Each end of a machine's axis bed is closed by a 1.52 mm sheet plate, which also holds up a long cover. I need the block that fixes this plate to the bed.

Heights are from the two milled seats on which the block may stand; widths are from the bed's centre line. The seats run from ±27 to ±41 and end in shoulders 0.8 high. Rough extruded ledges continue at that height to walls at ±50. M4 threads, 6 mm deep, lie in the seats at ±34, 6 mm inside the plate. The plate's own M4 screws come in horizontally at ±40.5, 9 mm up.

Room: 22 mm high, screw heads aside. At one end of the bed a bearing support starts 12 mm inside the plate.

Load: a hand's push of 50 N on the plate, 26 mm up. Make 600 a year.

A bar across both seats, milled from 6061-T6 and anodised, takes vertical screws into the bed and horizontal ones from the plate.

The foot is 81.6 mm wide and drops between the shoulders with 0.2 mm at each side, which centres the plate. Above it the block widens to 91 mm, leaving 3 mm of metal outside the plate's threads. These wings clear the rough ledges by 1 mm, so the block bears only on milled metal.

It is 11.5 mm thick, with the vertical holes 6 mm from the plate, which leaves 0.5 mm to the bearing support at one end. At 12 mm there would be no gap: a block slightly over size would push on the support or hold the plate off the bed. Turned round, the block would reach 12 mm in and meet the support, so a shallow drill spot marks the inner face, which looks away from the plate at both ends. The 50 N push tips it over an edge 5.5 mm from the screws: 50 x 26/5.5 = 236 N, shared by two M4. The overall height of 20.8 mm lets a 25 mm screw reach 4.2 mm into the thread. Holes and threads pass each other with 2.25 mm between them. The edge threads are tapped in a jig.

The model, in CadQuery:

```python
"""Y end block. Origin: on the bed's centre line, abreast of the vertical holes, 0.8 mm above the milled seats."""

import cadquery as cq

SIDES = (-1, 1)
CLEARANCE = {3: 3.4, 4: 4.5, 5: 5.5, 6: 6.6, 8: 8.5}
RAIL_12 = dict(w=12, top=13)
SEAT_STOCK = 0.8
CARRIAGE_Z = 37

Y_MOTOR = (0, 558, 102)
Y_RAILS = (-35, 35)
Y_BLOCK_SCREWS = [(s * 40.5, 135) for s in SIDES]
END_BLOCK, END_BLOCK_STEP, END_BLOCK_HOLES = (91, 12, 20), 1, 68
END_BLOCK_GAP = 0.5  # off the inner face, to clear the bearing support
SPOT_D, SPOT_DEPTH = 3, 0.9  # the point of a 118 degree drill
END_BLOCK_Z = Y_MOTOR[2] + CARRIAGE_Z - RAIL_12["top"] + SEAT_STOCK

width, thick, height = END_BLOCK
inner = thick / 2 - END_BLOCK_GAP
seat = Y_RAILS[1] + RAIL_12["w"] / 2 - 0.2

end = cq.Workplane("XY", origin=(0, -thick / 2, END_BLOCK_STEP)).box(
    width, inner + thick / 2, height - END_BLOCK_STEP, centered=(True, False, False)
)
# stands between the rail seats' shoulders
end = end.union(
    cq.Workplane("XY", origin=(0, -thick / 2, -SEAT_STOCK)).box(
        2 * seat, inner + thick / 2, END_BLOCK_STEP + SEAT_STOCK, centered=(True, False, False)
    )
)
end = (
    end.copyWorkplane(cq.Workplane("XY", origin=(0, 0, height)))
    .pushPoints([(s * END_BLOCK_HOLES / 2, 0) for s in SIDES])
    .hole(CLEARANCE[4])
)
end = (
    end.copyWorkplane(cq.Workplane("XZ", origin=(0, -thick / 2, 0)))
    .pushPoints([(x, z - END_BLOCK_Z) for x, z in Y_BLOCK_SCREWS])
    .hole(4)
)
# the spot that marks the inner face
spot = cq.Solid.makeCone(
    SPOT_D / 2, 0, SPOT_DEPTH, pnt=cq.Vector(0, inner, height / 2), dir=cq.Vector(0, -1, 0)
)
end = end.cut(cq.Workplane(obj=spot))

result = end
```
